- Tilting part of a small solar tracker. It holds the servo that tilts it, and carries the panel's support plate.
- Datum: tilt axis, x right along it, y to the rear, z towards the panel, in mm.
- Servo: spline on the axis, pointing left. Case x −11.7 to 11, y −6.1 to 16.8, z ±6.1. Its ears' right faces are at x −5, with 2 mm screw holes at y −8.65 and 19.35.
- Right bearing: a fixed eye, 4.25 bore, x 13.6 to 17.6.
- Panel support: two loose pads, 28 square, and a plate, each 3 thick, stacked from z = 12.5, the pads centred on y = 7. M3 screws come down at (±8, 2) and (±8, 12), to z = 7.5. The plate has slots 3 × 13.5 at x ±15.15.
- Loads: 0.127 N m from the servo; a hand's 20 N downwards.
- Pupils assemble it. 3,000 a year.

Servo seat, bearing peg and panel mount have to keep their places to each other, so they are one ABS moulding with two slides.

A plate 34 × 40 × 2 mm carries everything. Underneath, two beds reach down to the servo's case. They hold the four M3 nuts in hexagonal pockets. With the servo in place only 2 mm stays free under each 2.4 mm nut, so none can drop out while pupils drive the screws.

Two posts take the servo's ears. At stall each ear screw sees about 127 / 28 = 4.5 N.

On the right, a lug carries the peg, 4 mm across and 4.7 mm long, so it passes right through the eye. All 20 N on it, 2.3 mm from the lug, gives about 8 MPa. It is cored to 1.8 mm, which keeps its wall near 1.1 mm.

Two clips rise 8.8 mm to locate pads and plate, and end 0.2 mm below the plate's top.

The model, in CadQuery:

```python
"""Cradle."""

import math
import cadquery as cq

M3_HOLE = 3.2
NUT_AF = 5.5
TAP_PILOT = 1.6
DRAFT = 1.0
SEAT_DRAFT = 0.5
LEAD_IN = 0.3
PITCH = 2.54
SERVO_L = 22.9
SERVO_W = 12.2
SERVO_MID = (SERVO_L - SERVO_W) / 2
EAR_Z = 16.0
EAR_PITCH = 28.0
PEG_D = 4.0
PEG_L = 4.7
PEG_CORE = 1.8
TILT_SERVO_X = 11.0  # the servo's bottom; its spline points to -x
CRADLE_W, CRADLE_L, CRADLE_T, CRADLE_R, CRADLE_Z, CRADLE_AT = 34.0, 40.0, 2.0, 4.0, 10.5, 7.0
EAR_POST_L, EAR_POST_W, EAR_POST_Z = 5.5, 4.2, -3.0
LUG_X, LUG_T, LUG_R = 11.4, 1.9, 6.5
CLIP_W, CLIP_T, CLIP_H, CLIP_HOLE, CLIP_PLAY = 13.0, 1.8, 8.8, 3.0, 0.5
BOLT_X, BOLT_Y, BED_W, NUT_PLAY = 16.0, 10.0, 8.6, 0.2
PAD_W = 28.0
PAD_Z = CRADLE_Z + CRADLE_T


def slope(degrees):
    return math.tan(math.radians(degrees))


def corners(across, along, x=0.0, y=0.0):
    return [(x + i * across / 2, y + j * along / 2) for i, j in ((-1, -1), (1, -1), (1, 1), (-1, 1))]


def row(count, x=0.0, y=0.0, pitch=PITCH):
    return [(x + (k - (count - 1) / 2) * pitch, y) for k in range(count)]


BOLTS = corners(BOLT_X, BOLT_Y, y=CRADLE_AT)
EARS = [x for x, _ in row(2, SERVO_MID, pitch=EAR_PITCH)]
CLIP_X = (PAD_W + CLIP_PLAY + CLIP_T) / 2
EAR_SEAT_X = TILT_SERVO_X - EAR_Z

under, bed_h, post_h = cq.Workplane("XY", origin=(0, 0, CRADLE_Z)), CRADLE_Z - SERVO_W / 2, CRADLE_Z - EAR_POST_Z
post_x, peg_h = EAR_SEAT_X - (CRADLE_Z - SERVO_W / 4) * slope(SEAT_DRAFT) + EAR_POST_L / 2, LUG_T / 2 + PEG_L

plate = under.center(0, CRADLE_AT).rect(CRADLE_W, CRADLE_L).extrude(CRADLE_T).edges("|Z").fillet(CRADLE_R)

# clips, which locate pads and carrier
clips = (
    cq.Workplane("XY", origin=(0, 0, PAD_Z))
    .pushPoints(row(2, y=CRADLE_AT, pitch=2 * CLIP_X))
    .rect(CLIP_T, CLIP_W)
    .extrude(CLIP_H, taper=DRAFT)
)

# posts for the servo's ears
posts = (
    under.pushPoints([(post_x, y) for y in EARS])
    .rect(EAR_POST_L, EAR_POST_W)
    .extrude(-post_h, taper=SEAT_DRAFT)
)

# beds, on which the servo lies
beds = (
    under.pushPoints(row(2, y=CRADLE_AT, pitch=BOLT_X))
    .slot2D(BOLT_Y + BED_W, BED_W, 90)
    .extrude(-bed_h, taper=DRAFT)
)

lug_outline = (
    cq.Workplane("YZ")
    .moveTo(-LUG_R, 0)
    .lineTo(-LUG_R - 1, CRADLE_Z)
    .lineTo(LUG_R + 1, CRADLE_Z)
    .lineTo(LUG_R, 0)
    .threePointArc((0, -LUG_R), (-LUG_R, 0))
    .close()
    .extrude(CRADLE_W)
)
lug = (
    under.center(LUG_X + LUG_T / 2, 0)
    .rect(LUG_T, 4 * LUG_R)
    .extrude(-CRADLE_Z - 2 * LUG_R, taper=SEAT_DRAFT)
    .intersect(lug_outline)
)

# nut pockets, drawn at their wide, open end
flare = 2 * bed_h * slope(SEAT_DRAFT)
bed_face = cq.Plane((0, CRADLE_AT, SERVO_W / 2), (0, 1, 0), (0, 0, 1))
nuts = (
    cq.Workplane(bed_face)
    .rarray(BOLT_Y, BOLT_X, 2, 2)
    .polygon(6, (NUT_AF + NUT_PLAY + flare) / math.cos(math.radians(30)))
    .extrude(bed_h, taper=SEAT_DRAFT)
)
channels = (
    cq.Workplane(bed_face)
    .rarray(BOLT_Y, BOLT_X, 1, 2)
    .rect(BOLT_Y, M3_HOLE + flare)
    .extrude(bed_h, taper=SEAT_DRAFT)
)
bolt_holes = under.pushPoints(BOLTS).circle(M3_HOLE / 2).extrude(CRADLE_T)

ear_holes = (
    cq.Workplane("YZ")
    .pushPoints([(y, 0) for y in EARS])
    .circle(TAP_PILOT / 2)
    .extrude(CRADLE_W, both=True)
)
clip_holes = (
    cq.Workplane("YZ")
    .center(CRADLE_AT, PAD_Z + CLIP_H / 2)
    .circle(CLIP_HOLE / 2)
    .extrude(CRADLE_W, both=True)
)

# the hollow peg
peg_end = LUG_X + LUG_T + PEG_L
peg_tip_r = PEG_D / 2 - peg_h * slope(SEAT_DRAFT)
peg = (
    cq.Workplane("XY")
    .polyline(
        [
            (peg_end - peg_h, 0),
            (peg_end - peg_h, PEG_D / 2),
            (peg_end - LEAD_IN, peg_tip_r + LEAD_IN * slope(SEAT_DRAFT)),
            (peg_end, peg_tip_r - LEAD_IN),
            (peg_end, PEG_CORE / 2),
            (peg_end - PEG_L, PEG_CORE / 2 - PEG_L * slope(SEAT_DRAFT)),
            (peg_end - PEG_L, 0),
        ]
    )
    .close()
    .revolve(360, (0, 0, 0), (1, 0, 0))
)

result = (
    plate.union(clips)
    .union(posts)
    .union(beds)
    .union(lug)
    .cut(nuts.union(channels))
    .cut(bolt_holes)
    .cut(ear_holes)
    .cut(clip_holes)
    .union(peg)
)
```
